This gear turns a camera drum through its pivot shaft, inside a shallow gear case. Datum: the outer face of the shaft's ball bearing, level with the case's floor.

- The shaft is 10 mm, with a flat 4 from its axis. A circlip 1 mm thick and 16.2 across holds the gear on. The shaft needs 1.95 mm beyond the gear's clamped face.
- The bearing's inner ring is 12.9 across. The gear may touch nothing else of bearing or floor.
- The driving gear has 28 teeth, module 0.8, 20 degrees. It lies 0.1 to 4.7 above the datum, with its axis 27.2 away.
- A lid stands at 4.9. Case and lid leave a radius of 20.
- Peak torque is 0.9 N m. It swings 105 degrees each way, slowly, greased and dry.
- 25 a year.

Height is the problem. A plain gear with 4 mm teeth, its circlip and the shaft's end would stand about 6 mm tall, and the lid is at 4.9. So the middle is sunk: a recess of 19 diameter takes the circlip and leaves a web that ends 2.5 above the datum. The shaft then ends below the lid.

On the other side a boss of 12.8 diameter and 0.3 height stands on the bearing's inner ring and lifts the teeth clear of the floor.

The centre distance calls for 40 teeth. At 0.9 N m the tooth force is 0.9 / 0.016 = 56 N. The flat is loaded harder: about 450 N on half its width, or 60 MPa on average over the 2.5 mm web. Brass bears that and cuts cleanly. The blank is turned, the flatted bore broached and the teeth hobbed.

The part in FreeCAD (millimetres):

```python
"""Tilt gear. Its boss stands on the bearing's inner ring; the circlip lies in its recess."""

from math import acos, cos, degrees, pi, radians, sin, tan

import FreeCAD as App
import Part
from FreeCAD import Vector

HEAD_MODULE = 0.8
HEAD_TEETH = 40
HEAD_GEAR_W = 4
HEAD_BACKLASH = 0.08
TRUNNION_D = 10
TRUNNION_FLAT = 4
TILT_GEAR_WEB = 2.5


def polar(radius, angle):
    return Vector(radius * cos(radians(angle)), radius * sin(radians(angle)), 0)


def flank(module, teeth, backlash):
    """Points of an involute tooth's flank from root to tip, as (radius, degrees from the tooth's middle)."""
    pitch, pressure = module * teeth / 2, radians(20)
    base, root, tip = pitch * cos(pressure), pitch - 1.25 * module, pitch + module
    half = (pi * module / 2 - backlash) / (2 * pitch) + tan(pressure) - pressure
    low = max(base, root + 0.1 * module)
    rolls = [(r, acos(min(base / r, 1))) for r in (root, low, (low + pitch) / 2, pitch, (pitch + tip) / 2, tip)]
    return [(r, degrees(half - tan(a) + a)) for r, a in rolls]


def gear_outline(module, teeth, backlash, z=0):
    """A spur gear with a tooth on +x."""
    side, step = flank(module, teeth, backlash), 360 / teeth
    rise, fall = [polar(r, -a) for r, a in side], [polar(r, a) for r, a in side]
    curves = [
        Part.LineSegment(rise[0], rise[1]),
        Part.Arc(*rise[1:4]),
        Part.Arc(*rise[3:]),
        Part.Arc(rise[-1], Vector(side[-1][0], 0, 0), fall[-1]),
        Part.Arc(fall[5], fall[4], fall[3]),
        Part.Arc(fall[3], fall[2], fall[1]),
        Part.LineSegment(fall[1], fall[0]),
        Part.Arc(fall[0], polar(side[0][0], step / 2), polar(side[0][0], step - side[0][1])),
    ]
    tooth = [curve.toShape() for curve in curves]
    edges = [edge.rotated(Vector(0, 0, 0), Vector(0, 0, 1), k * step) for k in range(teeth) for edge in tooth]
    return Part.Face(Part.Wire(edges)).translated(Vector(0, 0, z))


def flatted_bore(d, to_flat, height):
    bore = Part.makeCylinder(d / 2 + 0.02, height)
    return bore.cut(Part.makeBox(d, 2 * d, height + 2, Vector(to_flat + 0.02, -d, -1)))


boss = 0.3
gear = gear_outline(HEAD_MODULE, HEAD_TEETH, HEAD_BACKLASH, boss).extrude(Vector(0, 0, HEAD_GEAR_W))
gear = gear.fuse(Part.makeCylinder(6.4, boss))
gear = gear.cut(Part.makeCylinder(19 / 2, boss + HEAD_GEAR_W - TILT_GEAR_WEB, Vector(0, 0, TILT_GEAR_WEB)))
gear = gear.cut(flatted_bore(TRUNNION_D, TRUNNION_FLAT, HEAD_GEAR_W))

result = gear
Part.show(result)
```
